This floor pan carries the battery and power units of a self-driving robot, 200 a year, and must stay 25 mm clear of the ground. Measured from the vehicle's centre at ground level, a frame plate, open 876 × 276 mm in the middle for the battery and units, lies on it at 187 mm height and end plates close it at x ±450; wheel arms pivot on 25 mm pins at x −215, 56 high, pressed 0.06 mm tight into side faces 310 apart and into plates that stand on the floor 7 mm inside the walls (300 N each), their drives, 74 mm round at those faces and 60 mm square further in, pass them at x 0, 80 high, moving 7 up and 9.4 down, and castor brackets load the sides at x ±288 with up to 1,000 N each. M5 screws hold a 32 kg battery at x −420/−124, y −89/111, and light units at x 167/303 (y −85, 0, 85), 332/408 (y −105, −45, 25), 337/403 (y 100), 92/148 (y −85) and 52/112 (y 0), where a camera looks down at x 82.

Floor and both sides can be one sheet, so I laser-cut 5 mm S235 and bend it twice into a channel 900 long, 310 wide and 157 high, its underside 30 mm above the ground. The 5 mm gives each M5 thread six turns (5/0.8), so the units screw straight into the floor without nuts underneath.

The drives settle the side openings. At full rise a drive's top is at 80 + 37 + 7 = 124 mm, so the arch ends at 126. At full droop its underside is at 80 − 37 − 9.4 = 33.6 mm, lower than the floor's top at 35, so the arch has to run down through the bend. Further in, the drive is only 60 mm square and stays about 5 mm above the floor (80 − 30 − 9.4 = 40.6 mm), so the cut in the floor ends 40 mm in from the side face. The arch is 84 mm wide, 5 more than the drive's 74 mm round on each side, and leaves 61 mm of wall above it.

The pin holes are 25 mm. Their lower edge, at 56 − 12.5 = 43.5 mm, is only 3.5 mm above the end of the bend at 40 mm, and bending would pull a finished hole out of round. So the laser cuts them at 20 mm, and they are bored in line to 25 H7 after bending. A 32 mm hole in the floor lets the camera see out.

CAD program (build123d, mm):

```python
"""Tub."""

import math
from types import SimpleNamespace
from build123d import *

WAIST_Z = 191
TUB_L, TUB_W, TUB_T, TUB_Z = 900, 310, 5, 30
FLOOR_Z = TUB_Z + TUB_T
WAIST_T = 4
UNDER_WAIST = WAIST_Z - WAIST_T
WHEEL_D = 160
AXLE_Z = WHEEL_D / 2
PIVOT_X, PIVOT_Z = -215, 56
SHAFT_D = 25
HATCH_X, HATCH_Y = (116, 428), (-135, 113)  # the hatch above the power units; the battery lies under a second one, the same turned half round about z
EAR, EAR_T = 8, 3  # the electrical units' screws stand this far outside their cases
BATTERY = SimpleNamespace(size=(280, 240, 270), at=(-sum(HATCH_X) / 2, -sum(HATCH_Y) / 2), m=5, across=200)
WHEEL_DRIVER = SimpleNamespace(size=(120, 90, 120), at=(235, -85), m=5, across=0)
CONVERTER = SimpleNamespace(size=(120, 56, 110), at=(235, 0), m=5, across=0)
NAVIGATOR = SimpleNamespace(size=(120, 90, 130), at=(235, 85), m=5, across=0)
CONTACTOR = SimpleNamespace(size=(60, 48, 70), at=(370, -105), m=5, across=0)
SECOND_CONTACTOR = SimpleNamespace(**{**vars(CONTACTOR), "at": (370, -45)})
ISOLATOR = SimpleNamespace(size=(60, 84, 90), at=(370, 25), m=5, across=0)
INERTIAL_UNIT = SimpleNamespace(size=(50, 44, 24), at=(370, 100), m=5, across=0)
FLOOR_CAMERA = SimpleNamespace(size=(44, 50, 55), at=(82, 0), m=5, across=0)
PRECHARGE = SimpleNamespace(size=(40, 48, 40), at=(120, -85), m=5, across=0)
FLOOR_UNITS = (BATTERY, WHEEL_DRIVER, CONVERTER, NAVIGATOR, CONTACTOR, SECOND_CONTACTOR, ISOLATOR, INERTIAL_UNIT, FLOOR_CAMERA, PRECHARGE)


def facing(at, way, x=None):
    """A place whose z points that way: out of the face, for a hole and for its screw."""
    return Plane(at, x_dir=x, z_dir=way).location


def lifted(places, by):
    return [p * Pos(0, 0, by) for p in places]


def outline(points, plane=Plane.XY):
    return plane * Face(Wire.make_polygon(points))


def half_section(points):
    """The (r, z) outline of a round piece, to be revolved about z."""
    return outline(points, Plane.XZ)


def folded(points, t, radii):
    """The section of bent sheet: it lies to the left of the corner points, and has these inside radii."""
    points = [Vector(p) for p in points]
    ways = [(b - a).normalized() for a, b in zip(points, points[1:])]
    left = [Vector(-w.Y, w.X) for w in ways]
    edges = [Edge.make_line(points[0], points[0] + left[0] * t), Edge.make_line(points[-1], points[-1] + left[-1] * t)]
    for side in (0, t):
        here = points[0] + left[0] * side
        for k, r in enumerate(radii):
            sense = math.copysign(1, ways[k].cross(ways[k + 1]).Z)
            reach = r + t if sense > 0 else r
            centre = points[k + 1] - ways[k] * reach * math.tan(math.radians(ways[k].get_angle(ways[k + 1])) / 2) + left[k] * sense * reach
            arc = [centre - n.normalized() * sense * (reach - sense * side) for n in (left[k], left[k] + left[k + 1], left[k + 1])]
            edges += [Edge.make_line(here, arc[0]), Edge.make_three_point_arc(*arc)]
            here = arc[2]
        edges.append(Edge.make_line(here, points[-1] + left[-1] * side))
    return Face(Wire.combine(edges)[0])


def cut_holes(places, points):
    with Locations(*places):
        add(Solid.revolve(half_section(points), 360, Axis.Z), mode=Mode.SUBTRACT)


def drilled(places, d, depth):
    cut_holes(places, [(0, 0.01), (d / 2, 0.01), (d / 2, -depth), (0, -depth)])


def rounded(place, w, h, r):
    """A rounded rectangle on the xy plane of a place; a slot or a circle where r is half a side."""
    with BuildSketch(mode=Mode.PRIVATE) as shape:
        if w == h == 2 * r:
            Circle(r)
        elif min(w, h) == 2 * r:
            SlotOverall(max(w, h), min(w, h), rotation=90 * (h > w))
        else:
            RectangleRounded(w, h, r)
    return place * shape.sketch.face()


def window(place, w, h, r, depth=6):
    extrude(rounded(place, w, h, r), amount=depth, both=True, mode=Mode.SUBTRACT)


def ear_holes(unit):
    return [Pos(s * (unit.size[0] / 2 + EAR), y, EAR_T) for s in (-1, 1) for y in sorted({-unit.across / 2, unit.across / 2})]


def on_floor(unit):
    return Pos(*unit.at, FLOOR_Z)


half = TUB_W / 2
with BuildPart() as tub:
    extrude(Plane.YZ * folded([(-half, UNDER_WAIST), (-half, TUB_Z), (half, TUB_Z), (half, UNDER_WAIST)], TUB_T, [TUB_T] * 2), amount=TUB_L / 2, both=True)
    for side in (-1, 1):  # the motors' arches run through the bends
        window(facing((0, side * half, 0), (0, side, 0), (1, 0, 0)), 84, 2 * (AXLE_Z + 46), 12, 40)
        drilled([facing((PIVOT_X, side * half, PIVOT_Z), (0, side, 0))], SHAFT_D, TUB_T)
    drilled([on_floor(FLOOR_CAMERA)], 32, TUB_T)
    for unit in FLOOR_UNITS:
        drilled([on_floor(unit) * p for p in lifted(ear_holes(unit), -EAR_T)], unit.m, TUB_T)

result = tub.part
```
